Please draw the holder for the forward-looking radar of a crop drone; we build 300 craft a year, with one each.

It goes under the spray tank. Datum: the tank's flat underside is z 0, its centreline x 0, and y points in the direction of flight. Four M4 threads in the tank lie at x ±40, y 116 and 156. The same screws also hold a second radar, 90 g, which hangs below this piece by its 2 mm flange.

The forward radar is 72 wide and high, 30 deep and weighs 120 g. Its flat back must stand upright at y 205, its middle 4 above z 0, with two M3 threads at x ±24, z 28. Between the two, the tank's rounded end bulges out to y 188 within the first 40 mm of height.

Landings reach 5 g. The radar's aim mustn't shift, and everything gets wet with spray.

One level face, one upright face and light loads call for a bent sheet: at 5 g the forward radar weighs only 0.12 × 9.81 × 5 = 6 N. It is laser cut from 5052-H32, which bends without cracking, takes a single bend on the brake, and is left bare, since this alloy resists corrosion well.

The sheet is 2 thick and 96 wide, so the M4 holes at x ±40 keep 8 mm to the edge. The level leg runs from y 106 to 205 and lies flat on the tank, clamped between it and the second radar's flange. Four screws over 80 x 40 mm hold the aim.

The upright leg's outer face is the radar's seat at y 205. Its inner face, at 203, clears the tank's bulge by 15 mm, room enough for the M3 heads. It ends 10 above the M3 holes. The bend's inner radius is 2, equal to the sheet's thickness. Holes are 4.5 and 3.4, for plain clearance.

The part in OpenSCAD (millimetres):

```openscad
// Radar bracket. z = 0 is its underside.

$fn = 96;

// ISO 273 medium clearance holes
CLEAR_M3 = 3.4;
CLEAR_M4 = 4.5;

TANK_FLOOR = 100;
RADAR_SCREWS = [40, [116, 156]];
BRACKET_T = 2;
BRACKET_W = 96;
BRACKET_Y = [106, 205];
BRACKET_H = 40;
BRACKET_BEND = 2;
RADAR_SCREW = [24, 128];
BOTH = [1, -1];
eps = 0.01;

start = BRACKET_Y[0];
end = BRACKET_Y[1];
t = BRACKET_T;

function arc(centre, r, from, to, steps = $fn / 4) =
    [for (i = [0 : steps])
        let (a = from + (to - from) * i / steps)
        centre + r * [cos(a), sin(a)]];

module side() {
    bend = [end - t - BRACKET_BEND, t + BRACKET_BEND];
    polygon(concat(
        [[start, 0]],
        arc(bend, BRACKET_BEND + t, -90, 0),
        [[end, BRACKET_H], [end - t, BRACKET_H]],
        arc(bend, BRACKET_BEND, 0, -90),
        [[start, t]]
    ));
}

module bracket() {
    difference() {
        rotate([90, 0, 90])
            linear_extrude(BRACKET_W, center = true)
                side();

        for (y = RADAR_SCREWS[1], s = BOTH)
            translate([s * RADAR_SCREWS[0], y, -eps])
                cylinder(d = CLEAR_M4, h = t + 2 * eps);

        for (s = BOTH)
            translate([s * RADAR_SCREW[0], end + eps, RADAR_SCREW[1] - TANK_FLOOR + t])
                rotate([90, 0, 0])
                    cylinder(d = CLEAR_M3, h = t + 2 * eps);
    }
}

bracket();
```
